- Purpose: carries the front edge of a robot's deck plate between two side frames.
- Datum: the deck's underside, its front edge and the robot's centreline; left and right are as seen from the front.
- Side frames: 12.7 mm 6061 plates, with inner faces 173.6 mm each side of the centreline.
- Deck: 15.9 mm plate, held by three M8 screws at 45 mm left, 85 mm right and 150 mm right, all 12 mm behind the front edge. They reach 12.6 mm below the deck.
- A strap of 4.76 mm aluminium sheet lies against the front, from 16 mm left to 46 mm right, and is joined there for good.
- A camera lead crosses 46 mm below the deck at 88 mm left and must stay free.
- Load: a person stepping on the deck's edge, 1 kN at mid span.
- Outdoors, painted with the frame.
- Quantity: 40 a year.

Frames and strap are aluminium and are joined for good, so a welded bar of the same family is the simplest beam. I saw it from 19.05 mm (3/4 in) 6061 plate, 25 mm wide and 347.2 mm long, the distance between the frames. Nothing else on it needs shaping.

The 25 mm width puts the screws close to the middle, with at least 8 mm of metal beside each hole. The 19.05 mm depth holds the full 12.6 mm of screw and leaves 27 mm above the camera lead. The threads are cut after welding, so that they line up with the deck.

If the ends were free to turn, 1 kN at mid span would give 64 N m at the nearest screw hole. The section there has 17 × 19.05² / 6 = 1,028 mm³, which makes 63 MPa. The welded ends and the deck lower that.

The model, in CadQuery:

```python
"""Nose beam. Carries the deck's front edge, which lies at y = -550.
x runs to the right from the centreline, y rearward, and z up from the beam's underside; the deck's underside is at z = 19.05."""

import cadquery as cq

FRAME_X = 173.6
DECK_Y, NOSE_BEAM, NOSE_BEAM_BOLTS = -550, (25, 19.05), [(x, -538) for x in (-45, 85, 150)]

result = (
    cq.Workplane("XY")
    .center(0, DECK_Y)
    .box(2 * FRAME_X, *NOSE_BEAM, centered=(True, False, False))
    .center(0, -DECK_Y)
    .pushPoints(NOSE_BEAM_BOLTS)
    .circle(8 / 2)
    .cutThruAll()
)
```
